Two latches hold a breaker's mechanism, one against opening and one against closing. They turn side by side on this fixed axle between two steel plates.

Distances are from the left plate's inner face:
- The plates are 6 mm thick and 100 mm apart, each with an 18 mm hole.
- The latches have needle bearings without inner rings, for an 18 mm raceway. They lie from 48.5 to 64.5 mm and from 64.7 to 80.7 mm.
- A 3 mm washer stands outside each bearing, from 45.3 and from 80.9 mm. The left one needs a support; a loose sleeve fills the space from the right one to the right plate.
- The first latch presses on the axle with 5,000 N, at 56.5 mm, for as long as the breaker is closed. The second adds 430 N.
- Latches and washers are threaded on before the right plate is fitted.
- A gear turns beside the axle, from 16 to 30 mm. Its teeth come within 11.95 mm of the axle's centre line.

Greased, indoors, 10,000 operations. Yearly need: 1,200.

The needles run straight on the axle, so its surface must be as hard as a bearing ring while its core stays tough in bending. 16MnCr5 gives both: turned, case-hardened 0.8 mm deep to 60 HRC, then ground.

Everything is threaded on from the right, so that side is 18 mm thick throughout. On the left the axle is 22 mm thick, up to 45.3 mm from the plate. That shoulder supports the first washer and saves a second sleeve. It clears the gear's teeth by 0.95 mm, so it can't be made much thicker. A second shoulder at the left plate, and the row of washers, latches and sleeve up to the right one, shut the axle in without fastening.

The 5,000 N act near the middle: 5,000 x 56.5 x 43.5 / 100 = 123 N m. The second latch's 430 N, at 72.7 mm, add at most 430 x 27.3 x 56.5 / 100 = 7 N m there, and the sum is about 226 MPa on 18 mm. The right plate takes the larger share, 2,825 + 313 = 3,138 N. The chamfer on the axle's end leaves 5.2 mm bearing in its hole, which sees 3,138 / (18 x 5.2) = 34 MPa.

CAD program (CadQuery, mm):

```python
"""Latch axle. The needles of both latches run on it.
z runs along it toward the right plate; the left plate's inner face is at z = -35."""

import cadquery as cq

FLOAT = 0.2
H6 = 0.005
MID_X = 15  # midway between the two plates
PLATE_T = 6
BAY = 100
BAY_L, BAY_R = MID_X - BAY / 2, MID_X + BAY / 2
OUT_L, OUT_R = BAY_L - PLATE_T, BAY_R + PLATE_T
AXLE_D = 18
LATCH_T = 8
TRIP_LATCH_X = 17.5
LATCH_BEARING_W = 16
LATCH_WASHER_T = 3
LATCH_PROUD, CLOSING_LATCH_X = (LATCH_BEARING_W - LATCH_T) / 2, TRIP_LATCH_X + LATCH_BEARING_W + FLOAT
LATCH_WASHER_XS = (TRIP_LATCH_X - LATCH_PROUD - FLOAT - LATCH_WASHER_T, CLOSING_LATCH_X + LATCH_T + LATCH_PROUD + FLOAT)

collar = (
    cq.Workplane("XY", origin=(0, 0, BAY_L + 0.1))
    .circle(22 / 2)
    .extrude(LATCH_WASHER_XS[0] - (BAY_L + 0.1))
)

axle = (
    cq.Workplane("XY", origin=(0, 0, OUT_L))
    .circle((AXLE_D - H6) / 2)
    .extrude(OUT_R - OUT_L)
    .faces("<Z or >Z")
    .edges()
    .chamfer(0.8)
    .union(collar)
)

result = axle
```
